Three of a spraying drone's six rotors turn anticlockwise, seen from above, and each has two of these folding blades. The blade swings on an upright 6 mm bolt, 32 mm from the rotor's axis. A brass bush, 13 mm outside and 6.5 long, lines the pivot, between 1 mm washers and two plates 8.5 mm apart. Its tip must stay within 415 mm of the pivot, because the next rotor is close.

A pair lifts 74 N at 2700 rpm in hover and 135 N at 3600 rpm, when each blade pulls outward with about 3.1 kN. It works wet, in sun and pesticide, and gets knocked in transport. That makes 3000 a year.

I mould it in PA6-GF30: a twisted aerofoil comes out of the mould finished, and glass-filled nylon takes knocks.

Outward pull sizes the root. It is 34 mm across and 6.5 thick, which fills the gap between the washers. The bush is moulded in, so the nylon bears 3100 / (13 x 6.5) = 37 MPa. Beside it the root has 21 x 6.5 mm left, or 23 MPa; the 24 mm neck is about the same.

The blade reaches 400 mm from the pivot. Its chord grows to 80 mm at 128 mm and falls to 10 at the tip, and the angle eases from 17° to 5°. It rises 8 mm toward the tip, so the pull works against the lift's bending.

Sections stay up to 6.5 mm thick for stiffness in torsion, thickest at a quarter of the chord to bring the mass forward. Both help against flutter, which still has to be tested.

CAD program (CadQuery, mm):

```python
"""Anticlockwise blade."""

import math
import cadquery as cq


def turned(x, y, angle):
    """The point (x, y), turned about the origin."""
    c, s = math.cos(math.radians(angle)), math.sin(math.radians(angle))
    return (x * c - y * s, x * s + y * c)


PIVOT_HOLE = 6.1
ROOT_D = 34
ROOT_T = 6.5
ROOT_BUSH = (13, PIVOT_HOLE, ROOT_T)  # moulded in; it spreads the blade's pull, 3.1 kN at full thrust, and bears the nut's load
BLADE_ROWS = [  # from the pivot, chord, share of it ahead of the axis, angle, thickness, edge, rise
    (8, 24, 0.5, 0, 6, 4, 0), (16, 24, 0.5, 0, 6, 4, 0), (25, 26, 0.5, 0, 6.2, 4, 0), (55, 40, 0.45, 9, 6.5, 2.5, 1.5), (90, 64, 0.37, 15, 6.5, 1, 3),
    (128, 80, 0.33, 17, 6.5, 0.8, 3), (180, 72, 0.34, 13, 6.4, 0.8, 4), (240, 59, 0.35, 10, 5.7, 0.8, 5),
    (300, 46, 0.35, 8, 4.7, 0.8, 6), (355, 33, 0.33, 6, 3.4, 0.8, 7), (385, 22, 0.27, 5, 2.4, 0.8, 7.5), (400, 10, 0.1, 5, 1.5, 0.8, 8)]


def half_section(*points):
    """The outline (radius, z) of a round piece."""
    return cq.Workplane("XZ").polyline(points).close()


def blade_point(row, along, hand, side=0):
    """A point (y, z) of a blade section: along runs from 0 at the leading edge to 1, side is 1 above and -1 below."""
    _, chord, ahead, angle, thick, edge, rise = row
    slim = min(1, angle / 5)  # 0 on the neck, 1 on the aerofoil
    tail = 0.5 + slim  # the neck is an ellipse; the aerofoil is thickest at a quarter of its chord, which brings its mass forward
    crest = 0.5 / (0.5 + tail)
    swell = edge + (thick - edge) * math.sqrt(along / crest) * ((1 - along) / (1 - crest)) ** tail
    camber = 0.1 * slim * chord * along * (1 - along)
    y, z = turned((ahead - along) * chord, 0, angle)
    return (hand * y, rise + z + camber + side * swell / 2)


hand = 1

steps = (0, 0.05, 0.15, 0.3, 0.5, 0.75, 1)
sections = []
for row in BLADE_ROWS:
    upper = [blade_point(row, u, hand, 1) for u in steps]
    lower = [blade_point(row, u, hand, -1) for u in reversed(steps)]
    sections.append(
        cq.Workplane("YZ", origin=(row[0], 0, 0))
        .spline(upper)
        .lineTo(*lower[0])
        .spline(lower)
        .close()
        .val()
    )
wing = cq.Workplane(obj=cq.Solid.makeLoft(sections))

bore, r = -ROOT_BUSH[0] / 2, -ROOT_D / 2
root = half_section(
    (bore, -ROOT_T / 2), (r, -ROOT_T / 2), (r - 0.3, 0), (r, ROOT_T / 2), (bore, ROOT_T / 2)
).revolve(360, (0, 0, 0), (0, 1, 0))

# a flat for the gate
flat = cq.Workplane("XY").box(2, ROOT_D, ROOT_T).translate((-ROOT_D / 2 - 0.05 - 1, 0, 0))

result = wing.union(root).cut(flat)
```
